When its lock is released, a small steel handle on a plug-in module must spring open by 50 degrees, so that a finger can take it and draw it on to 82 degrees. It turns on a fixed 3 mm pin; a second fixed 3 mm pin, parallel to it, stands 9.5 mm above. The handle is 2.5 mm thick, its top swings forward as it opens, and when shut its tail has a flat underside 2.7 mm below the pivot's centre, reaching past 4.6 mm behind it. Beside the handle 3.4 mm of the pivot pin is free. The torque should be at least 5 N·mm when shut and must not die out before 82 degrees; 60,000 are needed a year.

A torsion spring on the pivot pin uses the free 3.4 mm and needs no seat of its own. I wind it from 0.4 mm stainless spring wire, type 301, with a mean diameter of 4 mm when shut. That leaves 0.3 mm all round the pin. Nearly five turns at a pitch of 0.42 mm take 2.5 mm of its length.

One leg runs up and bears on the front of the upper pin. The other reaches back and ends in a tang, bent sideways under the handle's tail, which it pushes up.

Counting the legs, the rate is about 185,000 × 0.4⁴ / (64 × 4 × 5.4) = 3.4 N·mm per radian. Wound 100 degrees when shut, it gives 6 N·mm, and it still pushes at 82 degrees. The bending stress is 32 × 6 / (π × 0.4³) = 955 MPa, moderate for hard wire this thin. The coil is left-hand, so shutting the handle winds it tighter.

The program draws the spring in place with the handle shut, so already wound. Made to that shape it would give no torque there. The free spring must have its second leg 100 degrees further round, the way the handle opens; that leaves about 4.7 turns at a mean diameter of 4.2 mm.

CAD program (CadQuery, mm):

```python
"""Handle spring."""

import cadquery as cq
from math import acos, asin, atan2, degrees, hypot, sin, tan

DOWEL = 3
STOP_R = 9.5
COIL_R = 2
COIL_WIRE = 0.4
COIL_PITCH = 0.42
COIL_TURNS = 5
COIL_LEG, TANG, TANG_L, TANG_R = 10, (4.6, -2.9), 2.8, 0.8  # the tang lies under the handle's tail


def coil_path():
    """The handle's spring, about the pivot along z: a leg before the stop pin, the coil, a second leg and its tang.
    x points back and y up. It is drawn with the handle shut, wound by 100 degrees; this is not its free shape."""
    first = asin((COIL_R + (DOWEL + COIL_WIRE) / 2) / STOP_R)
    last = atan2(TANG[1], TANG[0]) + acos(COIL_R / hypot(*TANG))
    height = COIL_PITCH * (COIL_TURNS - degrees(last - first) / 360)
    helix = cq.Wire.makeHelix(COIL_PITCH, height, COIL_R, lefthand=True)
    coil = helix.rotate(cq.Vector(0, 0, 0), cq.Vector(0, 0, 1), degrees(first)).Edges()[0]
    start, end = coil.startPoint(), coil.endPoint()
    along, up = coil.tangentAt(1), cq.Vector(0, 0, 1)
    corner = end + along * (hypot(*TANG) * sin(acos(COIL_R / hypot(*TANG))))
    setback = TANG_R * tan(along.getAngle(up) / 2)
    bend_start, bend_end = corner - along * setback, corner + up * setback
    return cq.Wire.assembleEdges(
        [
            cq.Edge.makeLine(start - coil.tangentAt(0) * COIL_LEG, start),
            coil,
            cq.Edge.makeLine(end, bend_start),
            cq.Edge.makeTangentArc(bend_start, along, bend_end),
            cq.Edge.makeLine(bend_end, corner + up * TANG_L),
        ]
    )


path = coil_path()
spring = (
    cq.Workplane(cq.Plane(origin=path.startPoint(), normal=path.tangentAt(0)))
    .circle(COIL_WIRE / 2)
    .sweep(path, transition="transformed")
)

result = spring
```
